We need 800 side walls a year, two for each gel electrophoresis tank. Heights are from the bench, other positions from the tank's middle.

- Acrylic floor: long edges at ±50 mm, top 4 mm up, cemented on a gauge from the rim.
- Acrylic end blocks: inner faces at ±112 mm, 110 mm wide, 22 mm high.
- Two LDPE dams, 1.5 mm thick and 18 mm high, centred at ±100.85 mm, with square feet 2.5 mm up. A foot is 103.1 mm long, and each end flares 1 in 20 upward. Dams slide in from above, then wedge 0.05 mm per end in the last millimetre, pressing an estimated 6 N on each wall, still to be tested.
- Comb frame, 3.6 N: its rails stand on the rim at 21 mm, covering 47 to 55 mm from the centre line. This height sets the well depth.
- Lid skirts: inner faces at ±57 mm, with 0.3 mm float. Their ledges reach in to ±53 mm, 22 mm up when the lid is shut.

Liquid stands 17.4 mm up and needs 3 mm of wall above it. Expect 60 °C agarose, detergent and dilute bleach.

Two tapered grooves decide this wall. It is routed from 5 mm acrylic sheet, which cements to the acrylic floor and blocks. The edges that show are polished; cemented edges and grooves stay as cut.

Each groove is 1.7 mm wide, 0.2 mm more than the dam. It is 1.5 mm deep at the dam's foot, so the two walls' groove bottoms lie 103.0 mm apart and squeeze the 103.1 mm foot by 0.05 mm at each end. From there it deepens 1 in 20, matching the dam, which therefore runs free until the last millimetre. At the rim it is 2.4 mm deep and leaves 2.6 mm of wall; 3 mm sheet would leave only 0.6 mm. Sheet sold as 5 mm can be 0.25 mm or more off, five times the squeeze, so the router's depth is set from the wall's inner face, not from the table.

The groove's round lower end is centred 0.3 mm above the foot. It is still 1.6 mm wide at foot level, so the dam's square corners reach the floor.

The 21 mm height is a routed size, independent of sheet thickness, and leaves 3.6 mm above the liquid. The grooves are symmetrical about mid-length, so one part serves both sides.

The part in build123d (millimetres):

```python
"""Side wall. Lies on its outer face; y is the height. The dams' grooves deepen toward the rim."""

from build123d import *

GEL_L = 200
TANK_L, WALL_H, WALL, FLOOR_T = 224, 21, 5, 4
PLATE_T, PLAY = 1.5, 0.2  # dams and combs, and their play in a slot
SLOT_W = PLATE_T + PLAY
BED_Z = FLOOR_T - 1  # the floor is sunk 1 mm where the gel is cast
DAM_Z = BED_Z - 0.5  # bottom of the dams' grooves in the floor
GROOVE_END = DAM_Z + 0.3  # centre of the round end of their grooves in the walls
WALL_GROOVE = 1.5
DAM_TAPER = 1 / 20
DAM_X = (GEL_L + SLOT_W) / 2
ON_EDGE = (Align.CENTER, Align.MIN, Align.MIN)

with BuildPart() as wall:
    Box(TANK_L, WALL_H, WALL, align=ON_EDGE)
    with BuildSketch(Plane((0, DAM_Z, WALL - WALL_GROOVE), x_dir=(1, 0, 0), z_dir=(0, DAM_TAPER, 1))):
        with Locations((0, GROOVE_END - DAM_Z + WALL_H / 2)), GridLocations(2 * DAM_X, 0, 2, 1):
            SlotCenterToCenter(WALL_H, SLOT_W, rotation=90)
    extrude(amount=WALL, dir=(0, 0, 1), mode=Mode.SUBTRACT)

result = wall.part
```
